Oil enters a hydraulic cylinder through an 8 mm hole in its barrel. Outside that hole a steel pipe with a banjo eye has to be connected, and the barrel's 6 mm wall is too thin for a thread.

- Barrel: 75 mm outside, structural steel.
- Sealing face: flat, 55 mm from the barrel's axis and square to the hole.
- Banjo eye: 24 mm across, on a copper washer of 20 mm.
- Its bolt is M14 x 1.5 and reaches 11 mm below the face.
- A weld seam runs round the barrel 28 mm from the hole's centre and must stay free.
- Pressure: 210 bar. The joint to the barrel must be tight for life.
- Two to a cylinder and two cylinders to a grapple make 800 a year.

The block has to turn a round barrel into a flat, threaded port. It is sawn from S355 flat bar, and a saddle of 75 mm is milled into its foot, so it sits on the barrel without a gap and can be welded all round.

It is 30 mm square. The 24 mm eye lies wholly on the face with 3 mm to spare, and the block's edge stays 13 mm from the neighbouring seam.

Between face and barrel there are 55 - 37.5 = 17.5 mm. The M14 x 1.5 thread is 14 mm deep, more than the bolt's 11, and its drilling runs on to the barrel's hole.

If oil creeps under the whole foot, it lifts the block with 21 × 30 × 30 = 18.9 kN, which the seam round all four sides takes.

The port is tapped after welding, so heat can't spoil the thread.

The part in build123d (millimetres):

```python
"""Port block."""

from collections import namedtuple
from math import radians, tan
from build123d import *

Drilling = namedtuple("Drilling", "at along d depth tap pitch thread point through", defaults=(0, 0, 0, 118, False))
DOWN = (0, 0, -1)
PORT_THREAD = 14
BARREL_D = 75
CHECK_VALVE = (35, 110, 66)
PAD_FOOT = 26
PORT_BLOCK, PORT_TOP = 30, CHECK_VALVE[1] / 2  # the face is level with the side of the check valve on the same barrel, 110 wide, to which the pipe leads


def hose_port(at, along, depth):
    return Drilling(at, along, 12.5, depth, PORT_THREAD, 1.5, 14)


PORT_BLOCK_HOLES = [hose_port((0, 0, PORT_TOP), DOWN, PORT_TOP - BARREL_D / 2 + 1)]
ON_BASE = (Align.CENTER, Align.CENTER, Align.MIN)


def aim(at, way, across=None):
    """The place at a point whose z looks along way, and whose x along across."""
    return Plane(at, x_dir=across, z_dir=way).location


def drill(holes):
    cutters = []
    for hole in holes:
        tip = hole.depth + hole.d / 2 / tan(radians(hole.point / 2))
        mouth = [(hole.tap / 2, 0), (hole.tap / 2, hole.thread), (hole.d / 2, hole.thread)] if hole.tap else [(hole.d / 2, 0)]
        section = Wire.make_polygon([(r, 0, z) for r, z in dict.fromkeys([(0, 0), *mouth, (hole.d / 2, hole.depth), (0, tip)])])
        cutters.append(aim(hole.at, hole.along) * Solid.revolve(Face(section), 360, Axis.Z))
    if cutters:
        add(cutters, mode=Mode.SUBTRACT)


length = PORT_BLOCK
width = PORT_BLOCK
top = PORT_TOP
holes = PORT_BLOCK_HOLES

with BuildPart() as block:
    with Locations((0, 0, PAD_FOOT)):
        Box(length, width, top - PAD_FOOT, align=ON_BASE)
    Cylinder(BARREL_D / 2, length, rotation=(0, 90, 0), mode=Mode.SUBTRACT)
    drill(holes)

result = block.part
```
